Inside a servo motor, this piece carries the rotor's rear bearing and the encoder's mount. Distances run from the shoulder in the housing that it stops against; "behind" is toward the rear.

- Housing: bore 89.5 H7 for 9.5 mm behind the shoulder, then 90 mm. The shoulder's bore is 87 mm.
- A 4 mm dowel, 3 mm behind the shoulder at the top, reaches in to 43.9 mm from the axis and sets the angle.
- Bearing: 35 mm outside, 11 mm wide, from 3 mm ahead to 8 mm behind the shoulder. Its outer ring must slide.
- A wave spring, 34.6 x 28.2 mm, works in 2 mm behind the bearing and pushes with 90 N.
- Radial load 170 N, temperature about 90 °C.
- The encoder's spring plate is held by two M3 screws, 23 mm either side of the axis, 18 mm behind the shoulder. The rotor's 15 mm shaft end reaches 11 mm behind the shoulder, where the encoder's 9 mm shaft joins it.
- Needed: 3,000 a year.

The spring tries to push this piece off its shoulder, so the fit has to hold it. I turn the register to 89.6 mm h7 for the 89.5 mm bore, which leaves it 0.03 to 0.1 mm tight. The rest of the rim is relieved to 89 mm.

It is die-cast in A380, because web, hub, ribs and posts all draw along the axis. The web is 4 mm thick, with eight ribs between the 43 mm hub and the rim. Register and bearing seat are turned in one chucking, so they run true to each other.

The seat is 35.02 mm, which lets the outer ring slide, and 14 mm deep: 11 for the bearing, 2 for the spring and 1 spare. A 26 mm hole clears both shafts and leaves a ledge under the spring.

Two posts, 4 mm high, on the back carry the encoder's plate. Ribs run ahead of them, on the web's front, and cover the ends of the threaded holes. A cast notch, 4.3 mm wide, takes the dowel.

The model, in CadQuery:

```python
"""Rear shield. +Z points to the front, and the housing's shoulder lies at z = 14.
shield_front, shield_back and rear_bearing_x are measured from the motor's mounting face, negative toward the rear."""

import cadquery as cq

frame = 100
stock = 0.5
skin_draft, core_draft, cast_fillet = 1, 2, 0.6
web = 4
rib = 3
register_bore = 83
bore_d = 90
shield_front, shield_length, shield_hub_d, shield_hole, shield_band, shield_ribs = -182, 14, 43, 26, 4.5, 8
shield_back = shield_front - shield_length
shield_d, shield_fit = 89.5, 0.1  # the shield is pressed against a shoulder, and its fit holds it against the wave spring
shield_notch = (4.3, 1.6, 5.5)  # for the dowel that clocks it: width, depth, length
rear_bearing, rear_bearing_x = (15, 35, 11), -179  # 6202-2Z, floating
spring_room, rear_play = 2, 0.02
shield_hub_top = rear_bearing_x + 1 - shield_back
shield_seat = rear_bearing_x - rear_bearing[2] - spring_room - shield_back
leaf_span = 46
leaf_boss = 4
post_d = 7


def turned(*profile):
    """A body of revolution about Z from (diameter, z) corners."""
    points = [(d / 2, z) for d, z in profile]
    return cq.Workplane("XZ").polyline(points).close().revolve(360, (0, 0, 0), (0, 1, 0))


def drilled(d, depth, thread=0, thread_depth=0):
    """A blind hole from z = 0 downward, with the drill's point and, at its major diameter, a thread."""
    mouth = [(thread, 0), (thread, -thread_depth), (d, -thread_depth)] if thread else [(d, 0)]
    return turned((0, 0), *mouth, (d, -depth), (0, -depth - 0.3 * d))


def shield_casting():
    """z = 0 is the rear face of the web."""
    hub_top, seat_z = shield_hub_top, shield_seat
    raw = rear_bearing[1] - 2 * stock
    body = turned((shield_hole, 0), (bore_d - 9, 0), (bore_d - 8, -stock), (shield_d + 2 * stock + 0.6, -stock), (shield_d + 2 * stock, shield_length + stock),
                  (register_bore, shield_length + stock), (register_bore - 1, web + 1), (register_bore - 3, web), (shield_hub_d + 3, web), (shield_hub_d + 1, web + 1),
                  (shield_hub_d, hub_top), (raw, hub_top), (raw - 1.1, seat_z + 2 * stock), (raw - 2.2, seat_z + stock), (shield_hole + 0.5, seat_z + stock))
    ribs = (
        cq.Workplane("XY", origin=(0, 0, web))
        .polarArray((shield_hub_d + register_bore) / 4, 0, 360, shield_ribs)
        .rect(23, rib + 0.6)
        .extrude(8, taper=core_draft)
    )
    posts = (
        cq.Workplane(cq.Plane(origin=(0, 0, 0), xDir=(1, 0, 0), normal=(0, 0, -1)))
        .pushPoints([(-leaf_span / 2, 0), (leaf_span / 2, 0)])
        .circle(post_d / 2 + 0.3)
        .extrude(leaf_boss, taper=3)
    )
    notch = (
        cq.Workplane("XY", origin=(0, shield_d / 2 - shield_notch[1] + 5 / 2, shield_length - shield_notch[2]))
        .placeSketch(cq.Sketch().rect(shield_notch[0], 5).vertices().fillet(0.3))
        .extrude(shield_notch[2] + stock, taper=-skin_draft)
    )
    return (
        body.union(ribs)
        .union(posts)
        .edges()
        .filter(lambda e: abs(e.Center().z - web) < 0.001)
        .fillet(cast_fillet)
        .cut(notch)
    )


hub_top, seat_z = shield_hub_top, shield_seat
register_d, seat_bore = shield_d + shield_fit, rear_bearing[1] + rear_play
shield = (
    shield_casting()
    .cut(turned((bore_d - 12, -2), (bore_d - 12, 0), (register_d - 1.6, 0), (register_d - 0.6, 0.5), (register_d - 0.6, shield_band), (register_d, shield_band),
                (register_d, shield_length - 0.4), (register_d - 0.8, shield_length),
                (bore_d - 12, shield_length), (bore_d - 12, hub_top), (frame, hub_top), (frame, -2)))
    .cut(turned((0, hub_top), (seat_bore + 1, hub_top), (seat_bore, hub_top - 0.5), (seat_bore, seat_z), (0, seat_z)))
)
leaf_hole = drilled(2.5, 8, 3, 6.5).rotate((0, 0, 0), (1, 0, 0), 180)
for s in (1, -1):
    shield = shield.cut(leaf_hole.translate((s * leaf_span / 2, 0, -leaf_boss)))

result = shield
```
